This plate ties together the outer ends of the shafts in a robot's track unit. Datum is the front pivot; x runs rearward and z up, in mm.

- Front pivot (0, 0): flange 42 across, four M6 threads on a 30 circle, 14 recess.
- Main pivot (223, 2): centred by a 14 spigot.
- Spacers with 12 spigots: (112, 42.5), (165, 1.5), (361.7, 4.2).
- Hollow dowel, 12: (355.5, 43.4). With the last spacer it positions a bearing bracket, so these two must be exact.

Keep clear of a 100 mm wheel at (257.5, 146.5), which moves up to 28 mm, of a 126 mm road wheel, whose centre comes as near as (−146, −30), and of a chain housing that reaches up to 55 mm from (437.2, 36.3) on this side. The track's belt passes 128 mm below the datum and, above, from about (−228, 127) to (257, 196).

A 3 g landing puts 1.7 kN into the plate. Mud and stones reach it. We need 300 a year.

The plate has to hold six points in one plane and weave between moving parts, which suits a flat cut outline. It is 5 mm 6061, laser-cut, at about a third of the weight of steel.

Even if one spigot took the whole load over 4 mm of its length, the hole would bear 1700 / (12 × 4) = 35 MPa.

Holes that locate are cut small, then bored in one clamping and reamed to 12 and 14 mm, because the bearing bracket takes its position from them and a reamer alone would follow the laser's hole. The M6 screws pass 6.6 mm holes, as they only clamp.

A bay of 89 mm radius surrounds the 100 mm wheel. The wheel needs 50 + 28 = 78 mm, so 11 mm are left. The rear end is cut back to a 66 mm radius about the chain housing's axis, 11 mm more than it needs. The front end is hollowed for the road wheel: the nearest corner, at (−94, 18.5), stays √(52² + 48.5²) − 63 = 8 mm clear.

There are four slim slots besides. Both faces are alike, so one shape serves left and right, and the plate is powder coated against mud. The reamed holes are plugged meanwhile: the spigots have only 0.05 mm of play, and a coat puts 0.06 mm or more on each wall.

CAD program (OpenSCAD, mm):

```openscad
// Side plate, in the robot's own coordinates: the front pivot lies at (316, 147.5), and the sketch's y is the brief's z.

$fn = 180;

TREAD = 12;
BELT = 7;
RUN = TREAD + BELT;
SPROCKET_D = 158;
CARRIER = [573.5, 294];
SPROCKET = [923, RUN + SPROCKET_D / 2];
CHAIN_PITCH = 12.7;
ARM_PITCHES = 15;
ARM_SLOPE = 26.8;
ARM_LENGTH = ARM_PITCHES * CHAIN_PITCH - 0.3;  // a new chain goes on slack
DRIVE = polar(SPROCKET, ARM_LENGTH, 180 - ARM_SLOPE);
FRONT_PIVOT = [316, 147.5];
MAIN_PIVOT = [539, 149.5];
SPACERS = [[428, 190], [481, 149]];
BRACKET_REACH = 82;
BRACKET_ANGLE = 189;
BRACKET_SPREAD = 14;
BRACKET_BOLTS = [for (a = [-BRACKET_SPREAD, BRACKET_SPREAD]) polar(DRIVE, BRACKET_REACH, BRACKET_ANGLE + a)];
SIDE_T = 5;
FLANGE_PCD = 30;
FLANGE_RECESS_D = 14;
PIN_D = 12;
CLEAR_M6 = 6.6;

CROSS = [0, 90, 180, 270];
FLANGE_HOLES = [for (a = CROSS) polar([0, 0], FLANGE_PCD / 2, a)];

PROFILE = [
    [222, 166, 1], [250, 148, 60], [276, 116, 30], [276, 103, 1], [501, 108.5, 1],
    [526, 84, 2], [556, 84, 2], [572, 108, 1], [743, 112.5, 1],
    [743, 150], [725, 232.5], [640, 270.5], [560, 309.5],
    [348, 270, 2], [343, 233.5, 8], [223, 211.5, 1]
];
SLOTS = [
    [[359, 255], [468, 277], [468, 282.5], [359, 260.5]],
    [[357.5, 242.5], [447.5, 260.5], [447.5, 266], [357.5, 248]],
    [[315, 118], [318, 112], [507, 116], [529.5, 89], [538.5, 89], [517.5, 122.5]],
    [[524.5, 122.5], [542.5, 99.5], [549, 99.5], [531, 122.5]]
];

function polar(centre, radius, degrees) = centre + radius * [cos(degrees), sin(degrees)];

function unit(v) = v / norm(v);

// The arc of radius r that rounds the corner p between its neighbours a and b.
function corner(a, p, b, r) =
    let (
        way_in = unit(p - a),
        way_out = unit(b - p),
        turn = atan2(way_in.x * way_out.y - way_in.y * way_out.x, way_in * way_out),
        side = sign(turn),
        start = p - way_in * r * tan(abs(turn) / 2),
        centre = start + side * r * [-way_in.y, way_in.x],
        from = atan2(start.y - centre.y, start.x - centre.x),
        steps = max(2, ceil(abs(turn) * $fn / 360))
    )
    [for (i = [0 : steps]) polar(centre, r, from + turn * i / steps)];

// A face bounded by corners [x, y] and rounded corners [x, y, radius].
module outline(nodes) {
    n = len(nodes);
    xy = [for (p = nodes) [p[0], p[1]]];
    polygon([
        for (i = [0 : n - 1])
            for (q = len(nodes[i]) == 3
                    ? corner(xy[(i + n - 1) % n], xy[i], xy[(i + 1) % n], nodes[i][2])
                    : [xy[i]])
                q
    ]);
}

linear_extrude(height = SIDE_T)
    difference() {
        outline(PROFILE);

        // the carrier wheel sinks into this bay
        translate(CARRIER) circle(r = 89);
        translate(DRIVE) circle(r = 66);

        for (slot = SLOTS)
            outline([for (p = slot) [p[0], p[1], 0.5]]);

        translate(FRONT_PIVOT) {
            circle(d = FLANGE_RECESS_D);
            for (p = FLANGE_HOLES)
                translate(p) circle(d = CLEAR_M6);
        }

        // reamed for the cap's spigot
        translate(MAIN_PIVOT) circle(d = FLANGE_RECESS_D);

        // reamed for the bracket's dowel and the spacers' spigots
        for (p = concat(BRACKET_BOLTS, SPACERS))
            translate(p) circle(d = PIN_D);
    }
```
